This pipe brings cooled charge, a mixture of gas and air at up to 1 bar, from an aftercooler to an engine's throttle. Put the datum at the centre of the throttle stub's mouth, with x pointing away from the engine, y outward and z up.

The throttle stub points along +x. The aftercooler stub's mouth is at x = 390, y = 130, z = 255 and points back along −x. Both stubs are 60 mm outside. A hose bridges each joint: leave 20 mm between stub and pipe, and at least 35 mm of straight, round pipe for hose and clamp. A bead keeps each hose on: a ring of 2 mm steel wire, a part of its own, welded round the pipe with its middle 4 mm from the end. The hoses take up the engine's sway of several millimetres. The housing's lining is at y = 243. The pipe is under the housing but in damp, salty air. One a set, 600 a year.

The two stubs are parallel, so the pipe can be an S with two equal bends in a single plane, which is the simplest job for a tube bender.

I take mild steel tube of the stubs' size, 60 × 2 mm, with a powder coat against the damp. Pressure hardly loads it: 0.1 × 56 / (2 × 2) = 1.4 MPa. But it pushes the pipe out of each hose with about 0.1 × π / 4 × 60² = 283 N, so the pipe must not be fitted with plain ends. The two beads, which the model leaves out, are welded on before coating, and the clamps sit behind them.

The ends stand at x = 20 and x = 370, which leaves the 20 mm gaps. Each bend turns about 78° on a centreline radius of 90 mm, one and a half diameters. Straight lengths of 67 mm at the throttle and 77 mm at the aftercooler remain for the hoses, and 146 mm between the bends. The outermost side of the pipe is at y = 160, 83 mm clear of the lining.

The model, in CadQuery:

```python
"""Cold charge pipe, in the generator's coordinates: the brief's datum is at (1745, 230, 900), with the same axes."""

import cadquery as cq

SAE_X, CRANK_Z = 1080, 470
THROTTLE = (230, 430)
THROTTLE_END = 665
COOLER_X = (2225, 2275)
CHARGE_D = 60
CHARGE_WALL = 2
CHARGE_Y = 360
CHARGE_Z = 1155
CHARGE_R = 90
CHARGE_END = COOLER_X[0] - 110
HUMP_GAP = 20

COLD_PIPE = [
    *((SAE_X + THROTTLE_END + x, THROTTLE[0], CRANK_Z + THROTTLE[1]) for x in (HUMP_GAP, 160)),
    *((CHARGE_END - x, CHARGE_Y, CHARGE_Z) for x in (150, 0)),
]


def route(points, radius):
    return cq.Wire.makePolygon([cq.Vector(*p) for p in points]).fillet(radius)


def pipe(points, d, wall, radius):
    return (
        cq.Workplane("YZ", origin=points[0])
        .circle(d / 2)
        .circle(d / 2 - wall)
        .sweep(route(points, radius))
    )


result = pipe(COLD_PIPE, CHARGE_D, CHARGE_WALL, CHARGE_R)
```
